The housing of a drone's gimbal camera splits at its pitch axis, and this is the rear half. Origin on that axis; x aft, y right, z up.

Half of each bearing hub lies in your front edge: 18 mm necks from y = ±40 to ±44, each with a 22 mm collar inside it that reaches in to y = ±38.8, the right one with a 2 mm key pin at z = -12.2. The front half is 87.6 × 78 mm at the joint and has M2 threads at y = ±38.5, z = ±33.5.

You carry the lens modules' plate, rear face at x = 29.5, by M2 screws at (±20, ±33), and the camera's board, rear face at x = 44, by M2 screws at y, z = (-29, 4) and (29, -20). A microSD card enters from the right at x = 41.6, z = 10, through a 4.5 × 14 mm rubber plug with a 9 × 18 mm flange, whose strap needs a 2.5 mm hole at z = -7.

Everything must swing within 65 mm of the axis. The camera weighs 0.53 kg, tripled in landings, and gives off 7 W. It works in rain. 20,000 a year.

The camera makes 7 W in a closed box, so the shell is also its radiator. That favours metal, and I die-cast it in A380. This half has about 210 cm² outside; with half the heat and 10 W/m²K that is 3.5 / (10 × 0.021) = 17 K above the air.

The shell has 1.5 mm walls and ends at x = 53. With its bevelled back edge it swings within about 63 mm.

The joint screws come from behind. A flange 4 mm thick keeps the full 87.6 × 78 mm outline, while the body behind it has its corners cut by 15 mm. The screw heads stand in those corners, outside the enclosed space.

The halves close on a 1 mm bead of neutral-cure silicone sealant, laid along the rim, round the four screw holes, and round both hub necks and the key pin. Bare metal on a rim about 1.5 mm wide would let rain creep in, also by the screws' clearance holes, which open onto it. The screws are tightened while the bead is wet, so it spreads to a film and the seats still close on the necks. Neutral cure gives off no acid that would attack the boards. Whoever opens the camera must clean the rim and lay a new bead.

Half-round seats in both side walls hold the hub necks, the right one with a notch for the key pin, and a 3 mm web backs each neck. Four ribs from the back wall end at x = 29.5 for the plate, and two columns at x = 44 for the board. All are drawn along x.

Only the card slot needs a slide. It lies in a shallow flat, so that the rubber plug's flange beds evenly.

The part in CadQuery (millimetres):

```python
"""Camera rear."""

import math
import cadquery as cq

DRAFT, CAST_DRAFT = 1.0, 1.5
CAST_WALL = 1.5
GLUE_GAP = 0.1
PITCH = {2: 0.4, 3: 0.5, 4: 0.7}  # ISO metric coarse
PITCH_FACE = 44
CAMERA_L, CAMERA_H, HOOD_R = 106, 78, 9.5
CAMERA_SCREWS, CAMERA_FLANGE = [(y, z) for y in (-38.5, 38.5) for z in (-33.5, 33.5)], 4
CHASSIS_X, CHASSIS_T, CHASSIS_SCREWS = 28, 1.5, [(y, z) for y in (-20, 20) for z in (-33, 33)]
CAMERA_BOARD_X = 44
CAMERA_BOARD_HOLES = [(-29, 4), (29, -20)]
CARD_X, CARD_Y, CARD_Z, CARD_MOUTH = 41.6, 42.6, 10, (4.5, 14)  # microSD
COVER_STUD_Y, COVER_STUD_D = -17, 2.5  # tethers of the rubber covers
HUB_NECK_D = 18
HUB_NECK_L = 4
KEY_R = 12.2
NECK_WEB = 0.25 - HUB_NECK_L
KEY_NOTCH = 2.2


def both_sides(half):
    """An outline from its half on +y."""
    return half + [(x, -y) for x, y in reversed(half)]


def octagon(w, h, corner, r, inset=0):
    """An octagon set in by inset, its corners rounded to r before the inset."""
    w, h, corner = w - 2 * inset, h - 2 * inset, corner - (2 - math.sqrt(2)) * inset
    points = both_sides([(w / 2, h / 2 - corner), (w / 2 - corner, h / 2), (-w / 2 + corner, h / 2), (-w / 2, h / 2 - corner)])
    return cq.Sketch().polygon(points + points[:1]).vertices().fillet(r - inset)


def lean(height, draft):
    return abs(height) * math.tan(math.radians(draft))


def tiers(w, h, corner, r, levels):
    """Loft of one octagon through levels of (x, inset)."""
    sections = [octagon(w, h, corner, r, inset).moved(cq.Location((0, 0, x))) for x, inset in levels]
    return cq.Workplane("YZ").placeSketch(*sections).loft(ruled=True)


def block(levels):
    """Loft through rectangles of (x, centre y, centre z, width, height)."""
    sections = [cq.Sketch().rect(w, h).moved(cq.Location((y, z, x))) for x, y, z, w, h in levels]
    return cq.Workplane("YZ").placeSketch(*sections).loft(ruled=True)


def tapped(x, size, length):
    """A tapped hole along +x, with its drill point."""
    r, depth = (size - PITCH[size]) / 2, length + 3 * PITCH[size]
    return (
        cq.Workplane("XY")
        .polyline([(x, 0), (x, size / 2), (x + length, size / 2), (x + length, r), (x + depth, r), (x + depth + 0.6 * r, 0)])
        .close()
        .revolve(360, (0, 0), (1, 0))
    )


def make_camera_rear():
    """Closed on a bead of silicone sealant along the rim, round the screw holes, the hub necks and the key pin."""
    width, back = 2 * PITCH_FACE - 0.4, CAMERA_L / 2
    section = (width - 0.4, CAMERA_H - 0.4, 15, 7)
    shell = tiers(*section, [(0, 0), (back - 5, 0.9), (back, 5)])
    shell = shell.union(tiers(width, CAMERA_H, 6, HOOD_R, [(0, 0), (CAMERA_FLANGE, lean(CAMERA_FLANGE, CAST_DRAFT))]))

    # hollow, with a drafted web left behind each hub
    hollow = tiers(*section, [(0, CAST_WALL), (back - 5.6, 0.9 + CAST_WALL), (back - CAST_WALL, 5.7)])
    grow = 2 * lean(back, DRAFT)
    for side in (1, -1):
        y = side * (PITCH_FACE + NECK_WEB / 2)
        hollow = hollow.cut(block([(0, y, 0, -NECK_WEB, 3), (back, y, 0, -NECK_WEB + grow, 3 + grow)]))
    shell = shell.cut(hollow)

    # chassis and camera board bosses
    for y, z in CHASSIS_SCREWS:
        outward = math.copysign(1, z)
        shell = shell.union(block([
            (x, y, z + outward * (out - half) / 2, 2 * half, half + out)
            for x, half, out in ((CHASSIS_X + CHASSIS_T, 2.3, 5), (back - 5.3, 2.8, 4.4), (back - 1, 2.9, 1))]))
    post_l = back - 1 - CAMERA_BOARD_X
    for y, z in CAMERA_BOARD_HOLES:
        post = cq.Solid.makeCone(2.5, 2.5 + lean(post_l, 2), post_l, cq.Vector(CAMERA_BOARD_X, y, z), cq.Vector(1, 0, 0))
        shell = shell.union(cq.Workplane(obj=post))

    # card slot and the recess for its cover
    card = cq.Workplane("XZ", origin=(CARD_X, CARD_Y, CARD_Z))
    shell = (
        shell
        .cut(card.center(0, (COVER_STUD_Y - 3.5 + 10) / 2).rect(10, 13.5 - COVER_STUD_Y).extrude(-2).edges("|Y").fillet(3))
        .cut(cq.Workplane("XZ", origin=(CARD_X, CARD_Y, CARD_Z)).rect(*CARD_MOUTH).extrude(2).edges("|Y").fillet(1.2))
        .cut(cq.Workplane("XZ", origin=(CARD_X, CARD_Y, CARD_Z + COVER_STUD_Y)).circle(COVER_STUD_D / 2).extrude(2))
    )

    # bores that close round the hub necks, and the notch for the key pin
    neck_r = (HUB_NECK_D + GLUE_GAP) / 2
    for y in (PITCH_FACE + 1, -PITCH_FACE + HUB_NECK_L):
        shell = shell.cut(cq.Workplane("XZ", origin=(0, y, 0)).circle(neck_r).extrude(HUB_NECK_L + 1))
    shell = shell.cut(cq.Workplane("XZ", origin=(0, PITCH_FACE + 1, -KEY_R)).circle(KEY_NOTCH / 2).extrude(HUB_NECK_L + 1))

    # screw holes
    shell = shell.cut(cq.Workplane("YZ").pushPoints(CAMERA_SCREWS).circle(2.4 / 2).extrude(CAMERA_FLANGE + 2))
    for x, spots in ((CHASSIS_X + CHASSIS_T, CHASSIS_SCREWS), (CAMERA_BOARD_X, CAMERA_BOARD_HOLES)):
        for y, z in spots:
            shell = shell.cut(tapped(x, 2, 5.5).translate((0, y, z)))
    return shell


result = make_camera_rear()
```
